Design the main housing of a pistol-grip hand vacuum pump, 50,000 a year. It guides a rubber-lipped piston of 30 mm nominal bore over a 25.4 mm stroke, and has a separate chamber in front that holds up to 50 kPa of vacuum. Measure from where the gauge's axis crosses the barrel's. The gauge screws in above with an R1/8 taper thread. An exhaust valve's post, with a 7.7 mm socket, sits 19 mm behind it. Below are a 3 × 1.5 mm O-ring and a release valve held by two 2.2 mm screws, 12 mm apart. A 4 mm bore hose pushes on at the side. The inlet is an umbrella valve, 11.4 mm across, with a 2.4 mm stem for a 1.5 mm seat. The lever turns on a 3 mm pin 88.5 mm behind and 39 mm below, straddles the pivot with a channel 7.6 mm wide, and stops against the grip 63 mm behind. The hand squeezes with 80 N, which loads the pin with about 180 N. Separate caps are cemented on both ends.

Grip, barrel and pivot carry one load loop, so I make them one ABS moulding, which also cements to its caps. It parts on the grip's middle plane; side cores form the bore, the chamber and the ports above and below, so no parting line crosses the piston's path. The bore has only 0.25° of draft, to keep the lip's squeeze nearly even.

The barrel is 35 mm outside, leaving a wall of 2.3 to 2.7 mm. A 3 mm partition, recessed to 1.5 mm for the umbrella, separates bore and chamber. The grip is a 2.6 mm web with a rim 12 mm wide and finger scallops 5 mm deep, since a solid grip would sink.

Two ribs run to the pivot and narrow from 8.6 to 6.8 mm to enter the lever. The hub is 7.2 mm wide, so the pin bears on it with 180/(3 × 7.2) = 8 MPa. The gauge boss is 13 mm across; its 1.6 mm wall limits how hard the taper thread may be tightened.

The part in FreeCAD (millimetres):

```python
"""Body."""

import FreeCAD as App
import Part
from FreeCAD import Vector
from math import atan2, cos, degrees, pi, radians, sin, tan

DRAFT, CORE_DRAFT = 1, 0.6
PLAY = 0.2
PILOT_D = 1.75
NIPPLE_D, NIPPLE_TIP, NIPPLE_BORE, NIPPLE_L = 5.5, 3.8, 2.5, 9.5  # plain taper for 4 mm hose, whose bore the tip enters freely
NIPPLE = [(NIPPLE_D / 2, 0.3), (NIPPLE_D / 2 - 0.3, NIPPLE_L - 2), (NIPPLE_TIP / 2, NIPPLE_L), (0, NIPPLE_L)]
NIPPLE_X, NIPPLE_Y = 6.5, 18  # on the far side of the barrel
BARREL_R, NOSE_X, TAIL_X = 17.5, -7.5, 65
BORE_R, BORE_X, BORE_DRAFT, PARTITION = 15, 17, 0.25, 3
RECESS_D, RECESS, STEM_D, INLET_D, INLET_R = 13, 1.5, 2.4, 2, 3.6  # inlet valve seat
BOSS_D, BOSS_Z = 13, 22
THREAD_D = 9.73
EXHAUST_X, EXHAUST_D, EXHAUST_Z, EXHAUST_BORE = 19, 7.5, 21.5, 2.5
GRIP_FRONT, GRIP_BACK, GRIP_W, GRIP_RIM, WEB = 31, 63, 12, 2, 2.6
CUSP_X, CUSP_Z, FINGER, SCALLOP = 48, -60, 21.5, 5
PIVOT_X, PIVOT_Z, BRACKET_SPAN, BRACKET_W = 88.5, -39, 17.5, 8.6
RIB_TIP, RIB_TAPER = 9, 7  # the length of the bracket's ribs that the lever straddles, and of their taper
HUB_R = 4
PIVOT_D = 3
PAD_Z, PAD_L, PAD_W = -17.7, 18.6, 11
PORT_D, SCREW_Y, PILOT_Z, SCREW_RIB = 3, 6, -10.2, 4.7
ORING_SET = 1.3
ORING_SEAT = 5.8
LEVER_W = 14
SIDE_WALL = 3.2  # the channel's sides carry the bending and seat the pivot pin
HUB_W = LEVER_W - 2 * (SIDE_WALL + PLAY)

X, Y, Z = Vector(1, 0, 0), Vector(0, 1, 0), Vector(0, 0, 1)
CUSPS = [Vector(CUSP_X, CUSP_Z - k * FINGER, 0) for k in range(4)]


def tangent_center(start, normal, end):
    """Center of the arc from start to end that has the given normal at its start."""
    chord = end - start
    return start + normal * (chord.dot(chord) / (2 * chord.dot(normal)))


def arc_points(center, radius, start, end):
    """Start, middle and end of an arc between two angles."""
    return [center + Vector(cos(a), sin(a), 0) * radius for a in (start, (start + end) / 2, end)]


def make_outline(inset):
    """The grip's outline before the finger scallops are cut, moved inwards by inset."""
    heel = CUSPS[-1].y + 2
    turn = radians(80)
    shoulder = Vector(GRIP_FRONT, -22.5, 0)
    waist = Vector(GRIP_FRONT + 6, -30, 0)
    heel_center = Vector(GRIP_BACK - 3, heel, 0)
    corner = heel_center + Vector(3 * cos(turn), -3 * sin(turn), 0)

    upper_center = tangent_center(shoulder, X, waist)
    lower_center = tangent_center(waist, waist - upper_center, CUSPS[0])
    sole_center = tangent_center(corner, corner - heel_center, CUSPS[-1])

    def angle(point, center):
        return atan2(point.y - center.y, point.x - center.x)

    # the arcs next to the scallops run on past the cusps
    over = 0.15
    upper = arc_points(
        upper_center, (waist - upper_center).Length - inset, -pi, angle(waist, upper_center)
    )
    lower = arc_points(
        lower_center,
        (waist - lower_center).Length + inset,
        angle(waist, lower_center),
        angle(CUSPS[0], lower_center) - over,
    )
    sole = arc_points(
        sole_center, (corner - sole_center).Length - inset, angle(CUSPS[-1], sole_center) - over, -turn
    )
    back = arc_points(heel_center, 3 - inset, -turn, 0)
    top = Part.makePolygon([
        back[-1],
        Vector(GRIP_BACK - inset, -5 - inset, 0),
        Vector(GRIP_FRONT + inset, -5 - inset, 0),
        upper[0],
    ])
    return Part.Wire([
        *top.Edges,
        Part.Arc(*upper).toShape(),
        Part.Arc(*lower).toShape(),
        Part.makeLine(lower[-1], sole[0]),
        Part.Arc(*sole).toShape(),
        Part.Arc(*back).toShape(),
    ])


def make_block(inset, height):
    """Drafted block on the grip's outline, with the finger scallops."""
    slope = tan(radians(DRAFT))
    top = make_outline(inset + height * slope)
    top.translate(Vector(0, 0, height))
    block = Part.makeLoft([make_outline(inset), top], True, True)

    scallop_r = ((FINGER / 2) ** 2 + SCALLOP**2) / (2 * SCALLOP)
    radius = scallop_r + inset
    for upper, lower in zip(CUSPS, CUSPS[1:]):
        center = Vector(CUSP_X + SCALLOP - scallop_r, (upper.y + lower.y) / 2, -1)
        scallop = Part.makeCone(radius - slope, radius + (height + 1) * slope, height + 2, center, Z)
        scallop.rotate(center, Z, 180)  # keeps the seam out of the grip
        block = block.cut(scallop)
    return block


def fillet_top(shape, height, radius):
    return shape.makeFillet(radius, [e for e in shape.Edges if e.CenterOfMass.z > height - 0.01])


def make_grip():
    """Grip and pivot bracket: a middle web with a rim all round."""
    spread = atan2(BRACKET_SPAN - HUB_R, PIVOT_X - GRIP_BACK)

    grip = make_block(0, GRIP_W / 2)
    edges = []
    for cusp in CUSPS:
        point = cusp + Vector(0, 0, GRIP_W / 4)
        edges.append(min(grip.Edges, key=lambda e: (e.CenterOfMass - point).Length))
    grip = grip.makeFillet(0.8, edges)
    grip = fillet_top(grip, GRIP_W / 2, 0.6)
    depth = (GRIP_W - WEB) / 2
    recess = fillet_top(make_block(GRIP_RIM, depth), depth, 0.6)
    grip = grip.cut(recess.mirror(Vector(0, 0, GRIP_W / 4), Z))

    web = Part.Face(Part.makePolygon([
        Vector(GRIP_BACK - 1, PIVOT_Z - BRACKET_SPAN + 1, 0),
        Vector(PIVOT_X, PIVOT_Z - HUB_R + 1.5, 0),
        Vector(PIVOT_X, PIVOT_Z + HUB_R - 1.5, 0),
        Vector(GRIP_BACK - 1, PIVOT_Z + BRACKET_SPAN - 1, 0),
        Vector(GRIP_BACK - 1, PIVOT_Z - BRACKET_SPAN + 1, 0),
    ])).extrude(Vector(0, 0, WEB / 2))
    grip = grip.fuse(web)
    length = (PIVOT_X - GRIP_BACK + 1) / cos(spread)
    for side in (1, -1):
        sections = []
        for z in (0, BRACKET_W / 2):
            inset = z * tan(radians(DRAFT))
            x1, x2, y = -length + inset, -inset, GRIP_RIM / 2 - inset
            sections.append(Part.makePolygon([
                Vector(x1, -y, z), Vector(x2, -y, z), Vector(x2, y, z), Vector(x1, y, z), Vector(x1, -y, z)
            ]))
        rib = Part.makeLoft(sections, True, True)
        rib.rotate(Vector(0, 0, 0), Z, -side * degrees(spread))
        rib.translate(Vector(PIVOT_X, PIVOT_Z + side * (HUB_R - 1.3), 0))
        grip = grip.fuse(rib)

    # the ribs narrow where they enter the lever
    tip, start = HUB_W / 2 - PLAY, PIVOT_X - RIB_TIP
    side_y = PIVOT_Z - BRACKET_SPAN
    narrowing = Part.Face(Part.makePolygon([
        Vector(start - RIB_TAPER, side_y, BRACKET_W / 2),
        Vector(start, side_y, tip),
        Vector(PIVOT_X + HUB_R, side_y, tip),
        Vector(PIVOT_X + HUB_R, side_y, BRACKET_W),
        Vector(start - RIB_TAPER, side_y, BRACKET_W / 2),
    ])).extrude(Vector(0, 2 * BRACKET_SPAN, 0))
    grip = grip.cut(narrowing)

    hub = Part.makeCone(HUB_R, HUB_R - 0.1, HUB_W / 2, Vector(PIVOT_X, PIVOT_Z, 0), Z)
    grip = grip.fuse(hub)
    grip = grip.fuse(grip.mirror(Vector(0, 0, 0), Z)).removeSplitter()
    pivot = Part.makeCylinder((PIVOT_D + PLAY) / 2, 2 * BRACKET_W, Vector(PIVOT_X, PIVOT_Z, -BRACKET_W), Z)
    grip = grip.cut(pivot)
    grip.rotate(Vector(0, 0, 0), X, 90)
    return grip


def make_bore():
    # The pump's bore, with the inlet valve's recess and holes
    length = TAIL_X - BORE_X
    barrel = Part.makeCone(
        BORE_R, BORE_R + length * tan(radians(BORE_DRAFT)), length, Vector(BORE_X, 0, 0), X
    )
    end = BORE_X - PARTITION
    return barrel.multiFuse([
        Part.makeCylinder(RECESS_D / 2, RECESS, Vector(BORE_X - RECESS, 0, 0), X),
        Part.makeCylinder(STEM_D / 2, PARTITION, Vector(end, 0, 0), X),
        Part.makeCylinder(INLET_D / 2, PARTITION, Vector(end, 0, INLET_R), X),
        Part.makeCylinder(INLET_D / 2, PARTITION, Vector(end, 0, -INLET_R), X),
    ])


def make_rib_section(x, y, radius):
    """Section of a screw rib, rounded at the top; its foot lies in the barrel's wall."""
    half = SCREW_RIB / 2 - 1
    top, foot = PILOT_Z + 0.5, PILOT_Z - 7.5
    diagonal = radius * cos(pi / 4)
    a = Vector(x, y + half + radius, foot)
    b = Vector(x, y + half + radius, top)
    c = Vector(x, y + half, top + radius)
    d = Vector(x, y - half, top + radius)
    e = Vector(x, y - half - radius, top)
    f = Vector(x, y - half - radius, foot)
    return Part.Wire([
        Part.makeLine(a, b),
        Part.Arc(b, Vector(x, y + half + diagonal, top + diagonal), c).toShape(),
        Part.makeLine(c, d),
        Part.Arc(d, Vector(x, y - half - diagonal, top + diagonal), e).toShape(),
        Part.makeLine(e, f),
        Part.makeLine(f, a),
    ])


def make_manifold():
    # The chamber in the barrel's nose, less the screw ribs
    end = BORE_X - PARTITION
    slope = tan(radians(CORE_DRAFT))
    length = end - NOSE_X
    room = Part.makeCone(BORE_R, BORE_R - length * slope, length, Vector(NOSE_X, 0, 0), X)
    for y in (SCREW_Y, -SCREW_Y):
        rib = Part.makeLoft(
            [make_rib_section(end, y, 1), make_rib_section(-3, y, 1 - (end + 3) * slope)], True, True
        )
        room = room.cut(rib)
    return room


gauge_hole = THREAD_D

body = Part.makeCylinder(BARREL_R, TAIL_X - NOSE_X, Vector(NOSE_X, 0, 0), X)
body.rotate(Vector(0, 0, 0), X, 90)  # turns the seam away from the boss and the stub
# gauge boss
body = body.fuse(Part.makeCylinder(BOSS_D / 2, BOSS_Z - BORE_R + 1, Vector(0, 0, BORE_R - 1)))
# exhaust stub
body = body.fuse(Part.makeCylinder(EXHAUST_D / 2, EXHAUST_Z - BORE_R, Vector(EXHAUST_X, 0, BORE_R)))
body = body.makeFillet(0.8, [e for e in body.Edges if isinstance(e.Curve, Part.BSplineCurve)])
# the release valve's seat
r, s = PAD_W / 2, (PAD_L - PAD_W) / 2
slot = Part.Wire([
    Part.Arc(Vector(r, s, PAD_Z), Vector(0, s + r, PAD_Z), Vector(-r, s, PAD_Z)).toShape(),
    Part.makeLine(Vector(-r, s, PAD_Z), Vector(-r, -s, PAD_Z)),
    Part.Arc(Vector(-r, -s, PAD_Z), Vector(0, -s - r, PAD_Z), Vector(r, -s, PAD_Z)).toShape(),
    Part.makeLine(Vector(r, -s, PAD_Z), Vector(r, s, PAD_Z)),
])
body = body.fuse(Part.Face(slot).extrude(Vector(0, 0, 5)))
# hose nipple
profile = [(0, 0), (4.7, 0), (4.4, NIPPLE_Y), *[(r, NIPPLE_Y + y) for r, y in NIPPLE], (0, 0)]
nipple = Part.Face(Part.makePolygon([Vector(NIPPLE_X + r, y, 0) for r, y in profile])).revolve(
    Vector(NIPPLE_X, 0, 0), Y, 360
)
nipple_bore = Part.makeCone(
    NIPPLE_BORE / 2, NIPPLE_BORE / 2 + 0.13, NIPPLE_L + 4, Vector(NIPPLE_X, NIPPLE_Y - 4, 0), Y
)
body = body.fuse(nipple).cut(nipple_bore)
body = body.fuse(make_grip())
body = body.cut(make_bore()).cut(make_manifold())
body = body.cut(Part.makeCylinder(gauge_hole / 2, BOSS_Z))
body = body.cut(Part.makeCylinder(EXHAUST_BORE / 2, 8, Vector(EXHAUST_X, 0, EXHAUST_Z - 8)))

body = body.cut(Part.makeCylinder(PORT_D / 2, 5, Vector(0, 0, PAD_Z)))
body = body.cut(Part.makeCylinder(ORING_SEAT / 2, ORING_SET, Vector(0, 0, PAD_Z)))
for y in (SCREW_Y, -SCREW_Y):
    body = body.cut(Part.makeCylinder(PILOT_D / 2, PILOT_Z - PAD_Z, Vector(0, y, PAD_Z)))

result = body.removeSplitter()
Part.show(result)
```
